A spring balancer carries part of a robot arm's weight. Its rod joins the piston inside the barrel to an eye outside, and works in tension.

Requirements:
- Seats of piston and eye are 730 apart. The piston has a socket 40.2 across and 6 deep, with a hole for an M20 screw behind it; the eye has an M20 thread for a stud.
- The rod slides through a composite bush and a wiper, both for 40 mm, with a stroke of up to 366.
- Pull: 5.5 kN with the arm upright, 16.2 kN at the end stop, many times an hour.
- Fully drawn in, only 18 mm of rod stands beyond the wiper. The eye must be tightened against the rod there, without marking what slides.
- Dusty, unheated halls; 150 a year.

Bush and wiper fix the diameter at 40 mm, so induction-hardened, hard-chromed piston-rod bar, bought ground to 40 f7, already has the right size and surface, and stands up to rust and dust. It is only faced to 730 mm, drilled, tapped and milled. It isn't chromed afterwards: some 0.02 mm a side on a ground diameter of 40 mm could make it bind in the bush. The flats, left bare by the cutter, are painted once the eye is on.

Both ends have an M20 thread, 34 mm deep. The screw and the stud are the weakest sections: 16.2 kN on 245 mm² is 66 MPa. The rod round the thread has about 895 mm² at its flats and sees 18 MPa. Because the load is always a pull, the length brings no risk of buckling.

Two flats, 36 mm apart and 15 mm long, let a spanner hold the rod while the eye is tightened. They are at the eye's end and shorter than the 18 mm that always stands outside, so they never reach the wiper's lip. Chamfers of 1 mm help the rod through bush and wiper.

CAD program (CadQuery, mm):

```python
"""Balancer rod."""

import math
import cadquery as cq

ARM = 1260  # shoulder to elbow
LUG = 283  # the balancer's anchor above the shoulder
PITCH = {3: 0.5, 4: 0.7, 5: 0.8, 6: 1, 8: 1.25, 10: 1.5, 12: 1.75, 16: 2, 20: 2.5}


def tapped(screw, depth):
    """What a tapped hole takes away, from its face at z = 0 downward."""
    pitch = PITCH[screw]
    drilled = depth + math.ceil(3 * pitch)
    core = round(screw - pitch + 0.01, 1)
    return (
        cq.Workplane("XZ")
        .polyline([
            (0, 0),
            (screw / 2, 0),
            (screw / 2, -depth),
            (core / 2, -depth),
            (core / 2, -drilled),
            (0, -drilled - 0.3 * core),
        ])
        .close()
        .revolve(360, (0, 0), (0, 1))
    )


BARREL_Z = (96, 857)
END_THICK = 24
EYE_NECK = BARREL_Z[0] - END_THICK
ROD_D = 40
PISTON_BOSS = (70, 76)
ROD_SOCKET = 6
PISTON_HOME = 105  # with the arm upright; off the robot it rests on the head, 3 further in, and the rod's end still stands 18 beyond the wiper
ROD_FLATS = (36, 15)  # there a spanner holds the rod while its eye is tightened
ROD_LENGTH = ARM - LUG - EYE_NECK - PISTON_HOME - PISTON_BOSS[1] + ROD_SOCKET

hole = tapped(20, 34)
flats = (
    cq.Workplane("XY", origin=(0, 0, ROD_LENGTH))
    .rarray(ROD_FLATS[0] + ROD_D, 1, 2, 1)
    .rect(ROD_D, ROD_D)
    .extrude(-ROD_FLATS[1])
)

rod = (
    cq.Workplane("XY")
    .circle(ROD_D / 2)
    .extrude(ROD_LENGTH)
    .edges("%CIRCLE")
    .chamfer(1)
    .cut(hole.mirror("XY"))
    .cut(hole.translate((0, 0, ROD_LENGTH)))
    .cut(flats)
)

result = rod
```
